When a vacuum contactor drops out, its forked lever strikes a piece at the end of each pole and pulls the contacts open. That piece is yours.

The lever hits the front face, which is the datum, with 800 N rearward. The load is shared by two prongs centred 14.5 mm each side of the axis and within 31.5 mm overall. In front, a sleeve of 12 mm diameter bears on the same face, and its hexagon tenon, 8.4 mm across flats and 1 mm long, must stop your piece from turning. Behind, a 12.2 mm washer and an M6 screw clamp it with 4.2 kN.

It is live. Poles stand at 45 mm pitch and need 8 mm of air, so stay within 37 mm of width. Expect two million blows over the life of a pole, and plan for 15,000 pieces a year.

Each arm takes 400 N at 14.5 mm, or 5.8 Nm at the axis, where the hexagon hole weakens the piece. A flat strip thin enough to stamp easily would bend, so the sides are folded back into a channel.

The sheet is 1.2 mm, the channel 18 mm high and 5 mm deep. Beside the hole it has a section modulus of about 12 mm³, so the stress is at most 470 MPa, leaving out the washer's support. That is too much for soft steel under repeated blows, so it is C45, hardened after bending and then plated.

At 33.5 mm wide it reaches past the prongs and leaves 11.5 mm of air to the next pole. The sides taper toward the ends, where the bending falls off. Inside bends of 1.8 mm, 1.5 times the sheet, avoid cracks.

The hexagon hole is 8.5 mm across flats. The ends carry small notches, 1.8 × 0.7 mm.

The model, in build123d:

```python
"""Yoke. The face that the lever pulls on lies on z = 0."""

from build123d import *

TENON_HOLE = 8.5
YOKE_W, YOKE_H, YOKE_DEPTH, YOKE_T, YOKE_R, YOKE_TAPER = 33.5, 18, 5, 1.2, 1.8, 5
TAB_H, NOTCH_W, NOTCH_DEPTH = 8, 1.8, 0.7  # at the ends of the yoke
OUTWARD = (Align.CENTER, Align.MIN)


def hexagon(across_flats):
    with BuildSketch() as shape:
        RegularPolygon(across_flats / 2, 6, major_radius=False)
    return shape.sketch


end, bend = YOKE_W / 2, YOKE_R + YOKE_T
with BuildPart() as yoke:
    with BuildSketch(Plane.YZ) as section:
        Rectangle(YOKE_H, YOKE_DEPTH, align=OUTWARD)
        fillet(section.vertices().group_by(Axis.Y)[0], bend)
        with Locations((0, YOKE_T)):
            RectangleRounded(YOKE_H - 2 * YOKE_T, 2 * YOKE_DEPTH, YOKE_R, align=OUTWARD, mode=Mode.SUBTRACT)
    extrude(amount=end, both=True)
    with BuildSketch(Plane.XZ):
        Polygon((-end, 0), (end, 0), (end, bend), (end - YOKE_TAPER, YOKE_DEPTH), (YOKE_TAPER - end, YOKE_DEPTH), (-end, bend), align=None)
    extrude(amount=YOKE_H, both=True, mode=Mode.INTERSECT)
    with BuildSketch():
        add(hexagon(TENON_HOLE))
        with GridLocations(YOKE_W, TAB_H + NOTCH_W, 2, 2):
            Rectangle(2 * NOTCH_DEPTH, NOTCH_W)
    extrude(amount=YOKE_T, mode=Mode.SUBTRACT)

result = yoke.part
```
